This gear takes the drive from a motor pinion to a second gear shaft in a robot's wrist. The pinion has 18 teeth of module 1 and turns 31.5 mm away; the ratio is 2.5:1. Measured outward from the face of the shaft's tapered roller bearing, the pinion's teeth lie between 4 and 17 mm. The shaft is Ø12, has a 4 mm key from 2 to 12 mm, and ends at 13.5 mm. An end screw pulls the gear against the bearing's inner ring, which has a 15 mm bore, with about 8 kN. Round the bearing, four screw heads on a Ø47 circle rise 3 mm above its face. The chamber is Ø54 and holds oil. Peak torque is 9 N m in both directions. Three go into each arm, 3,600 a year.

The ratio gives 45 teeth of module 1, so the pitch circle is Ø45 and the outside Ø47, which fits the Ø54 chamber.

The rim would run into the screw heads if it lay against the bearing. A hub of Ø20, 5 mm long, holds it 2 mm clear of them. The hub also passes the screw's 8 kN to the bearing ring, with about 90 MPa on the contact, which runs from about Ø16.2, where the rounded edge of the ring's bore ends, to the hub's broken edge at Ø19.4. The teeth are 9 mm wide, from 5 to 14 mm, fully within the pinion's width. At 14 mm the wheel ends 0.5 mm beyond the shaft, so the end screw clamps the wheel and not the shaft.

The tooth load is 9 / 0.0225 = 400 N, which bends a tooth with about 110 MPa. Wear matters more, so I use 16MnCr5: turned, broached for the key, hobbed and case hardened. Bore and faces are then ground. The flanks stay as hardened, and the teeth are cut 0.08 mm thin to leave room for distortion.

The model, in CadQuery:

```python
"""Wrist wheel. z = 0 is its outer face, 14 mm from the bearing's face, and z runs toward the bearing."""

import math
import cadquery as cq

KEY = {12: (4, 1.8)}  # DIN 6885 by shaft: width, depth in the hub


def polar(radius, angle):
    return radius * math.cos(angle), radius * math.sin(angle)


BACKLASH = 0.08  # a gear, times the module
MODULE, TEETH, WHEEL_END = 1, 45, 9
WHEEL_Z = 5
CARTRIDGE_Z = 19
LENGTH = CARTRIDGE_Z - WHEEL_Z
HUB_D = 20
SHAFT = 12
EDGE = 0.3


def half_gap(teeth, module, radius, thinning):
    """Half the angle of the gap between two 20 degree involute teeth."""
    pitch_r, pressure = teeth * module / 2, math.radians(20)
    roll = math.acos(min(pitch_r * math.cos(pressure) / radius, 1))
    return math.pi / 2 / teeth + thinning / 2 / pitch_r + math.tan(roll) - roll - math.tan(pressure) + pressure


def spur_gaps(teeth, module, height):
    """The gaps of a spur gear that has a tooth on +x."""
    pitch_r = module * teeth / 2
    root, tip = pitch_r - 1.25 * module, pitch_r + 1.15 * module
    radii = [root + (tip - root) * t for t in (0, 0.1, 0.3, 0.6, 1)]
    flank = [polar(r, half_gap(teeth, module, r, BACKLASH * module)) for r in radii]
    opposite = [(x, -y) for x, y in reversed(flank)]
    gap = (
        cq.Workplane("XY")
        .moveTo(*flank[0])
        .spline(flank[1:], includeCurrent=True)
        .threePointArc((tip, 0), opposite[0])
        .spline(opposite[1:], includeCurrent=True)
        .close()
        .extrude(height)
        .val()
    )
    return (
        cq.Workplane("XY")
        .polarArray(0, 180 / teeth, 360, teeth)
        .eachpoint(lambda place: gap.moved(place))
    )


# wheel and hub, with their edges broken
blank = (
    cq.Workplane("XY")
    .circle(MODULE * (TEETH + 2) / 2)
    .extrude(WHEEL_END)
    .edges("%CIRCLE")
    .chamfer(EDGE)
    .faces(">Z")
    .workplane()
    .circle(HUB_D / 2)
    .extrude(LENGTH - WHEEL_END)
    .faces(">Z")
    .workplane()
    .hole(SHAFT)
    .faces(">Z")
    .edges()
    .chamfer(EDGE)
    .faces("<Z")
    .edges(cq.selectors.RadiusNthSelector(0))
    .chamfer(EDGE)
)

# hub keyway
key_width, key_depth = KEY[SHAFT]
keyway = cq.Workplane("XY").box(SHAFT / 2 + key_depth, key_width, LENGTH, centered=(False, True, False))

result = blank.cut(spur_gaps(TEETH, MODULE, WHEEL_END)).cut(keyway)
```
